Two upright steel side plates, each 10 mm thick, carry a rocking spot welding gun on a robot's wrist, and this piece joins their free rear corners so that they stay parallel with 200 mm between their inner faces. Each plate has a 9 mm hole on the common axis, reached from outside, and a swinging bracket between the plates passes 11.5 mm from that axis. When the robot lays the gun on its side, up to 1 kN passes from one plate to the other, amid spatter and splashed water; 120 are needed a year.

The job is to set a distance and carry a small end load, so a plain round bar does it. I use 20 mm bright bar in free-cutting steel, faced to 200 mm on the lathe; the drawn surface stays as it is. Its radius of 10 mm leaves 1.5 mm to the swinging bracket.

Each end is tapped M8, 16 mm deep, for a screw through the plate's 9 mm hole. Round the plate's hole a 5 mm wide ring of face bears on the plate and keeps it square. Over the tapped section, 1,000 N / 264 mm² is about 4 MPa, so the size comes from the thread and the seat, not from strength. Both ends have 0.5 mm chamfers. The bar is blackened and oiled against rust. The black layer alone would hardly hold it off amid splashed water, so the oil is renewed when the gun is serviced.

The part in build123d (millimetres):

```python
"""Tie bar."""

from build123d import *

G18, G14 = 9.73, 13.16  # G1/8 and G1/4 pipe threads
PITCH = {3: 0.5, 4: 0.7, 5: 0.8, 6: 1, 8: 1.25, 10: 1.5, 16: 1.5, 20: 1.5, G18: 0.907, G14: 1.337}
TAP_DRILL = {3: 2.5, 4: 3.3, 5: 4.2, 6: 5, 8: 6.8, 10: 8.5, 16: 14.5, 20: 18.5, G18: 8.8, G14: 11.8}
LEAD_IN = 0.5
SIDE_Y = 100
TIE_BAR_D = 20
TIE_BAR_TAP = 16
Z = Vector(0, 0, 1)
UNDER = (Align.CENTER, Align.CENTER, Align.MAX)


def section(*corners):
    """Half section of a turned piece through (diameter, z) or (diameter, z, chamfer)."""
    with BuildSketch(Plane.XZ) as sketch:
        Polygon(*[(c[0] / 2, c[1]) for c in corners], align=None)
        for d, z, size in [c for c in corners if len(c) == 3]:
            chamfer(sketch.vertices().sort_by_distance((d / 2, z, 0))[0], size)
    return sketch.sketch


def on_face(points, out):
    return Locations(*[Plane(origin=p, z_dir=out).location for p in points])


def bore(points, out, d, depth):
    with on_face(points, out):
        Cylinder(d / 2, depth, align=UNDER, mode=Mode.SUBTRACT)


def tapped(points, out, d, depth):
    """A blind thread, drilled three pitches deeper."""
    bore(points, out, d, depth)
    bore(points, out, TAP_DRILL[d], depth + 3 * PITCH[d])


with BuildPart() as part:
    revolve(section((0, -SIDE_Y), (TIE_BAR_D, -SIDE_Y, LEAD_IN), (TIE_BAR_D, SIDE_Y, LEAD_IN), (0, SIDE_Y)), Axis.Z)
    for s in (-1, 1):
        tapped([(0, 0, s * SIDE_Y)], Z * s, 8, TIE_BAR_TAP)

result = part.part
```
